To clean a floor fan, the owner takes off the front guard, about 0.65 kg. When it goes back, something near the top must carry it while both hands close the fasteners round the edge, and this is that part. Each guard ends in a flat steel rim, 8 mm wide and 2 mm thick, 466 mm across; the two rims lie face to face. The part belongs to the front guard and is plated with it. Behind the rear rim there are 3.5 mm free before the first wire of the rear guard. It should go on and off by hand without force, and not drop off by itself. One per fan, 50,000 a year.

The load is only 0.65 × 9.81 = 6.4 N, so a folded strip is enough: DC01 sheet, 0.8 mm thick and 8 mm wide, blanked and folded twice into a channel over both rims.

The short leg lies 6 mm deep on the front rim's face and is welded there. The long leg goes behind the rear rim. The channel is 4.5 mm wide inside, which gives the 4 mm of stacked rims 0.5 mm of play, so it slides on without force. With its thickness the rear leg takes up 1.3 mm of the 3.5 mm free behind the rim.

That leg is 12 mm long, so the guard must be lifted about 12 mm before it comes free; a knock won't unhook it. The leg's corners are rounded to 3 mm, because they lead the hook on and a hand may touch them.

The part in OpenSCAD (millimetres):

```openscad
// Hanger.

$fn = 96;

RIM_T = 2;
HANGER_T = 0.8;
HANGER_BEND = 0.5;
HANGER_W = 8;
HANGER_R = 3;
HANGER_FRONT = 6;
HANGER_REAR = 12;
HANGER_PLAY = 0.5;

eps = 0.01;

// Points of an arc about c, from angle a0 to angle a1.
function arc(c, r, a0, a1, n = $fn / 4) =
    [for (i = [0:n]) let (a = a0 + (a1 - a0) * i / n) c + r * [cos(a), sin(a)]];

// The section of a strip that is folded twice: legs along x, from where the bends end.
module channel(t, bend, gap, front, rear) {
    outer = bend + t;
    top = [0, -bend];
    bottom = [0, -gap + bend];
    polygon(concat(
        [[front, 0], [front, t]],
        arc(top, outer, 90, 180),
        arc(bottom, outer, 180, 270),
        [[rear, -gap - t], [rear, -gap]],
        arc(bottom, bend, 270, 180),
        arc(top, bend, 180, 90)
    ));
}

// The strip seen from above, with the corners of its rear end rounded.
module outline() {
    back = HANGER_BEND + HANGER_T + eps;
    hull() {
        translate([-HANGER_W / 2, -back])
            square([HANGER_W, back]);
        for (side = [-1, 1])
            translate([side * (HANGER_W / 2 - HANGER_R), HANGER_REAR - HANGER_R])
                circle(r = HANGER_R);
    }
}

module hanger() {
    gap = 2 * RIM_T + HANGER_PLAY;
    intersection() {
        rotate([90, 0, 90])
            linear_extrude(HANGER_W + 2 * eps, center = true)
                channel(HANGER_T, HANGER_BEND, gap, HANGER_FRONT, HANGER_REAR + eps);
        translate([0, 0, -gap - HANGER_T - eps])
            linear_extrude(gap + 2 * HANGER_T + 2 * eps)
                outline();
    }
}

hanger();
```
